Inside each finger drive of a prosthetic hand, a gear motor turns a lead screw through one spur pair. Design the pinion on the motor; the wheel will be cut to match it.

The shafts are parallel, 11.2 mm apart, and the screw must turn three times for every four turns of the motor. The motor's shaft is 3 mm thick with a flat 1.2 mm from its axis over the last 2.6 mm. The gear chamber is 3.3 mm deep and leaves a radius of 5.6 mm round this shaft.

At stall the shaft gives at most 52 N mm, in both directions, and the pair is greased. The lead screw locks itself, so play in the teeth is not felt in the grip, but it is lost motion and a knock each time the motor reverses: keep it small. There are four drives in a hand and 600 hands a year: 2,400 pinions.

Centres of 11.2 mm and a ratio of 3:4 leave few whole numbers of teeth. Module 0.4 gives 24 and 32 exactly. Module 0.8 would give 12 and 16, which are undercut at 20°; module 0.2 would halve the tooth.

With 24 teeth the pinion is 10.4 mm across its tips and clears the chamber. It is 2.6 mm wide, as long as the shaft's flat.

The load is light. 52 N mm at a radius of 4.8 mm is 11 N, and a tooth sees about 11 / (2.6 × 0.4 × 0.34) = 31 MPa. Wear matters more, since the pinion turns more often than the wheel, so it is stainless 303: turned, broached and hobbed.

The bore has a flat that carries the torque, with 0.03 mm left for the adhesive that takes out the play. A chamfer at one end leads it onto the shaft. The teeth are thinned by 0.04 mm for a little backlash.

CAD program (CadQuery, mm):

```python
"""Motor pinion. Z runs along the motor's axis, up toward the motor; z = 0 is level with the finger's knuckle, 62.8 mm above the pinion's chamfered end."""

import math
import cadquery as cq

MODULE = 0.4
PINION_TEETH = 24
BACKLASH = 0.04
SHAFT_D = 3
SHAFT_FLAT = 1.2
GLUE_GAP = 0.03
GEAR_TOP = -62.8
GEAR_W = 2.6


def turned(point, angle):
    c, s = math.cos(math.radians(angle)), math.sin(math.radians(angle))
    return point[0] * c - point[1] * s, point[0] * s + point[1] * c


def gear_bore():
    """The pinion slides onto a shaft with a flat, and is bonded."""
    radius = (SHAFT_D + GLUE_GAP) / 2
    flat = SHAFT_FLAT + GLUE_GAP / 2
    half = math.sqrt(radius**2 - flat**2)
    return (
        cq.Workplane("XY", origin=(0, 0, GEAR_TOP))
        .moveTo(flat, -half)
        .lineTo(flat, half)
        .threePointArc((-radius, 0), (flat, -half))
        .close()
        .extrude(-GEAR_W)
    )


teeth = PINION_TEETH

pitch = MODULE * teeth / 2
base, tip, root = pitch * math.cos(math.radians(20)), pitch + MODULE, pitch - 1.25 * MODULE
involute = lambda r: math.degrees(math.tan(math.acos(min(base / r, 1))) - math.acos(min(base / r, 1)))
flank = lambda r: 90 / teeth - math.degrees(BACKLASH / 2 / pitch) + involute(pitch) - involute(r)
rising, falling = ([turned((r, 0), side * flank(r)) for r in (root, pitch, tip)] for side in (-1, 1))

outline = cq.Workplane("XY", origin=(0, 0, GEAR_TOP)).moveTo(*rising[0])
for k in range(teeth):
    up, down = ([turned(p, 360 * k / teeth) for p in side] for side in (rising, falling))
    outline = outline.threePointArc(up[1], up[2]).lineTo(*down[2]).threePointArc(down[1], down[0])
    if k < teeth - 1:
        outline = outline.lineTo(*turned(rising[0], 360 * (k + 1) / teeth))

chamfer_r = SHAFT_D / 2 + 0.2
lead_in = cq.Solid.makeCone(0, chamfer_r, chamfer_r, pnt=cq.Vector(0, 0, GEAR_TOP - chamfer_r))

result = outline.close().extrude(-GEAR_W).cut(gear_bore()).cut(cq.Workplane(obj=lead_in))
```
